Needed: a support for the upper end of a gear pin, in the moulded nylon roof of a servo's gearbox. Measure upward from the top end face of the gear on that pin.

- The pin is ground steel, 2 mm across, and ends at 2.6 mm.
- The inside of the roof is at 2.9 mm; a boss round the pin can be shaped to suit.
- The gear's end face is hardened steel, 6.2 mm across. It can float upward, needs about 0.15 mm of freedom for the mouldings' scatter, and must not rub on nylon.
- At stall the pin pushes sideways with up to about 230 N, either way.
- The roof lifts off the pin for service.
- 100,000 a year.

The job is to spread 230 N into nylon and to give the gear a metal face to run against. Turned brass does both, and runs well on greased steel.

The body is 4.5 mm across and 2.3 mm long in its seat, so the nylon sees 230 / (4.5 x 2.3) = 22 MPa. On the bare pin, over the same length, it would be 50 MPa.

A flange 0.3 mm thick and 5.5 mm across sits against the boss. It sets how deep the bush goes in, and catches the gear's end face after its 0.15 mm of float.

The outside is knurled and 0.04 mm over its seat, for a press fit that stays in the roof when this is lifted off. The bore is reamed to 2.01 mm, and a small chamfer at its mouth finds the pin when the roof goes back on.

The model, in build123d:

```python
"""Cover bush. It is drawn upside down: +Z points down to the gear, whose end face lies at z = 0.45."""

from build123d import *

CHAMFER = 0.2  # usual lead-in
PRESS = 0.02  # interference of the press fit, on the radius
CENTRE_PIN_D = 2
BUSH_PLAY = 0.01  # of a pin in its bushes
COVER_BUSH = CENTRE_PIN_D, 4.5, 2.3  # over the centre pin
FLANGE_W, FLANGE_T = 0.5, 0.3  # how far the flange stands out round the body, and its thickness
UP = Align.CENTER, Align.CENTER, Align.MIN
DOWN = Align.CENTER, Align.CENTER, Align.MAX


def bush(pin_d, seat_d, seat_l, flange_w=FLANGE_W, proud=FLANGE_T):
    """A brass bush for a gear pin. Its origin lies in the mouth of its seat, out of which it stands by proud."""
    bore_r = (pin_d + BUSH_PLAY) / 2
    with BuildPart() as sleeve:
        Cylinder(seat_d / 2 + PRESS, seat_l, align=DOWN)
        chamfer(sleeve.edges().group_by(Axis.Z)[0], CHAMFER)
        Cylinder(seat_d / 2 + PRESS + flange_w, proud, align=UP)
        with Locations((0, 0, proud)):
            Cylinder(bore_r, seat_l + proud, align=DOWN, mode=Mode.SUBTRACT)
            Cone(bore_r, bore_r + CHAMFER / 2, CHAMFER / 2, align=DOWN, mode=Mode.SUBTRACT)
    return sleeve.part


result = bush(*COVER_BUSH)
```
